At each end of a row of battery cells, a live M6 flange nut sits under an aluminium tab, and a holder must carry it on the metal end plate, insulate it, and stop it from turning while the bolt is tightened, without being clamped itself. The datum is the end plate's front face at the centre of a through void of 12 x 22 mm with 2.5 mm corners. This face is the plate's edge, 18 mm wide along the void's 12 mm side, and the void runs 105 mm deep; the tab's underside lies 15.1 mm in front of the face. The nut is 6 mm high and 10 mm across flats, its flange of 14.2 x 1.5 mm bears on the tab, and the bolt's tip reaches 9 mm behind the tab. The yearly need is 160,000, for a terminal at up to 58 V in a housing that may reach 70 °C.

The holder takes torque but no clamping force, so bolt and nut can squeeze the tab metal on metal and no plastic creeps in the joint. I mould it in glass-filled, flame-retardant PBT, which insulates and stays stiff when warm.

- **Spigot:** 11.7 x 21.7 mm, 10 mm long, in the 12 x 22 mm void. Being oblong, it passes the torque to the plate. It is hollow, with walls of 1.7 to 2 mm, to avoid a thick lump of plastic.
- **Flange:** 18 x 27 x 2.5 mm, resting on the plate's front.
- **Boss:** 15 mm across. Its top is at 13.6 mm, so the nut's 1.5 mm flange ends level with the tab's underside at 15.1 mm.
- **Pocket:** a hexagon 9.96 mm across flats at its mouth, tapering inward, which grips the nut lightly. It is 11.1 mm deep and leaves 3.6 mm beyond the bolt's tip. Its floor is closed toward the plate.

A 1.6 mm rib on each side braces the boss.

The part in FreeCAD (millimetres):

```python
"""Terminal holder. Its spigot drops into a void of the end plate, which takes the bolt's torque, and the welded end tab keeps it there.
Its boss only keeps the flange nut from turning: bolt and nut clamp the tab and the copper bar on it metal on metal, with 40 MPa."""

import FreeCAD as App
import Part
from FreeCAD import Vector
from math import cos, radians, sin, tan

DRAFT = 1
PRESS = 0.04
BLEND_R = 0.5  # at the rib's roots and the narrow end of the spigot's hollow
TIP_R = 0.8
CELL_H = 116
POLE_H = 2.6
CELL_PAD_SET = 1.5
END_T = 18
END_H = 105
END_VOID_T = 12
END_VOID_L = 22
SPIGOT_PLAY = 0.3
POLE_TOP = CELL_H + POLE_H
NUT_FLATS = 10
NUT_FLANGE_T = 1.5
HOLDER_BOSS_D = 15


def oblong(length, width, r, z):
    """The outline of a rectangle with rounded corners, centred on the z axis."""
    x, y = length / 2 - r, width / 2 - r
    arcs = []
    for start, cx, cy in [(0, x, y), (90, -x, y), (180, -x, -y), (270, x, -y)]:
        angles = [radians(start + turn) for turn in (0, 45, 90)]
        arcs.append(Part.Arc(*[Vector(cx + r * cos(a), cy + r * sin(a), z) for a in angles]))
    edges = []
    for arc, following in zip(arcs, arcs[1:] + arcs[:1]):
        edges.append(arc.toShape())
        edges.append(Part.LineSegment(arc.EndPoint, following.StartPoint).toShape())
    return Part.Wire(edges)


def hexagon(flats, z):
    """The outline of a hexagon with a corner on +x."""
    r = flats / 2 / cos(radians(30))
    return Part.makePolygon([Vector(r * cos(radians(60 * (i % 6))), r * sin(radians(60 * (i % 6))), z) for i in range(7)])


def pad(z, length, width, r, height, angle):
    """A drafted oblong pad that widens from its seat at z down to its foot; with a negative angle, it narrows.
    With a negative height, it goes up from z and narrows."""
    grow = height * tan(radians(angle))
    foot = oblong(length + 2 * grow, width + 2 * grow, r + grow, z - height)
    return Part.makeLoft([oblong(length, width, r, z), foot], True, True)


HOLDER_Z = END_H - CELL_PAD_SET

top = POLE_TOP - NUT_FLANGE_T - HOLDER_Z
plate_t = 2.5
part = pad(plate_t, END_T, END_VOID_L + 5, 2, plate_t, DRAFT)

# Boss, rounded at its root
boss_h = top - 1
boss = Part.makeCone(HOLDER_BOSS_D / 2 + boss_h * tan(radians(DRAFT)), HOLDER_BOSS_D / 2, boss_h, Vector(0, 0, top - boss_h))
part = part.fuse(boss).removeSplitter()
root = [e for e in part.Edges if e.CenterOfMass.isEqual(Vector(0, 0, plate_t), 0.01)]
part = part.makeFillet(TIP_R, root)

# Rib across the boss, rounded where it meets the plate and the boss
rib = pad(top - 2, 1.6, END_VOID_L + 3, 0.7, top - 3, DRAFT)
part = part.fuse(rib).removeSplitter()
roots = []
for e in part.Edges:
    c = e.CenterOfMass
    on_plate = abs(c.z - plate_t) < 0.01 and abs(c.y) < END_VOID_L / 2 + 2
    on_boss = plate_t < c.z < top - 1 and abs(c.y) < HOLDER_BOSS_D / 2 + 1.5
    if abs(c.x) < 1 and (on_plate or on_boss):
        roots.append(e)
part = part.makeFillet(BLEND_R, roots)

# Spigot
spigot = pad(0, END_VOID_T - SPIGOT_PLAY, END_VOID_L - SPIGOT_PLAY, 2.5, 10, -DRAFT)
part = part.fuse(spigot).removeSplitter()

# Hollow of the spigot, rounded at its narrow end
hollow = pad(-10, END_VOID_T - 4, END_VOID_L - 4, 1, -10, DRAFT)
hollow = hollow.makeFillet(BLEND_R, [e for e in hollow.Edges if abs(e.CenterOfMass.z) < 0.01])

# Nut pocket
pocket_h = top - 2.5
flats = NUT_FLATS - PRESS
pocket = Part.makeLoft([hexagon(flats, top), hexagon(flats - 2 * pocket_h * tan(radians(0.55)), top - pocket_h)], True, True)

result = part.cut(hollow).cut(pocket).removeSplitter()
Part.show(result)
```
